Between a spray gun's body and its paint cup stands a hollow post that carries the cup and leads the paint down. Its datum is the top of a 17 mm round boss on the body, with an M14 x 1 hole threaded 9.9 mm deep and floored at 11.5 mm, where a soft ring of 8 x 12 x 1.5 mm has to be squeezed to 0.9 mm round a 5 mm paint way. On top it takes a 1.2 mm washer with a 15.6 mm hole, then the cup's floor, sealed by a soft ring of 12 x 15 x 1.5 mm also squeezed to 0.9 mm, and an M12 x 1 screw reaching 14 mm down from inside the 0.8 mm floor; the washer must sit at least 18 mm up to clear a hanging loop, a full cup weighs 9 N with its centre about 87 mm up, and 20,000 are needed a year.

Both seals need a fixed squeeze, so metal faces set them. The shoulder is tightened on the boss, and the spigot below is 10.6 mm long, which leaves 0.9 mm at the hole's floor. On top, a land 15.4 mm across and 0.3 mm high centres the washer; the washer's 1.2 mm less 0.3 mm leaves 0.9 mm again.

The post is turned from 17 mm hexagon bar in brass C360, nickel plated. The lower 10 mm is turned round to match the boss, and the hexagon above takes the spanner. The washer's seat is 21.3 mm up, past the 18 mm needed.

An 8 mm bore carries the paint, and the M12 x 1 thread runs 14.6 mm deep. With the cup's axis level, 9 N × 87 mm bends the thread relief, 12.6 mm across, at 5 MPa.

The part in OpenSCAD (millimetres):

```openscad
// Cup outlet.

$fn = 96;

M12 = [12, 1];
M14 = [14, 1];
RELIEF = 1.2;
GASKET = 0.9;  // the gap that a flat sealing ring is squeezed to
PAINT_TOP = 31;
PAINT_FLOOR = 19.5;
OUTLET_L = 21.3;
CUP_AF = 17;
WASHER_T = 1.2;
OUTLET_TOP = OUTLET_L + WASHER_T - GASKET;  // a land that centres the washer and carries the cup's gasket
WASHER_HOLE = 15.6;
PAINT_WAY = 8;
MALE = [-8.4, -RELIEF];  // start and end of the thread into the body
FEMALE = [OUTLET_TOP, 7];  // start and end of the thread for the cup
eps = 0.01;

// Revolves corners [diameter, z] about the z axis.
module turn(corners) {
    rotate_extrude()
        polygon([for (c = corners) [c[0] / 2, c[1]]]);
}

function root(thread) = round(10 * (thread[0] - 1.4 * thread[1])) / 10;

end = PAINT_FLOOR + GASKET - PAINT_TOP;
d = CUP_AF - 0.1;
land = WASHER_HOLE - 0.2;
core = M12[0] - M12[1];
floor = FEMALE[1] - 2;

// its shoulder is tightened on the body's boss
module outlet() {
    turn([
        [0, end], [root(M14), end],
        [root(M14), MALE[0]], [M14[0], MALE[0] + (M14[0] - root(M14)) / 2], [M14[0], MALE[1]],
        [root(M14), MALE[1]], [root(M14), 0],
        [d - 0.4, 0], [d, 0.2], [d, 9.9], [19.8, 10.7], [19.8, OUTLET_L - 0.8], [d, OUTLET_L],
        [land, OUTLET_L], [land, OUTLET_TOP], [0, OUTLET_TOP]
    ]);
}

// hexagon bar
module bar() {
    cylinder(d = CUP_AF / cos(30), h = 100, center = true, $fn = 6);
}

difference() {
    intersection() {
        outlet();
        bar();
    }

    // paint way
    translate([0, 0, end - eps])
        cylinder(d = PAINT_WAY, h = OUTLET_L - end + eps);

    // female thread, and its core hole with the point of a 118 degree drill
    turn([
        [0, FEMALE[0] + eps], [M12[0], FEMALE[0] + eps], [M12[0], FEMALE[1]], [core, FEMALE[1]],
        [core, floor], [0, floor - 0.3 * core]
    ]);
}
```
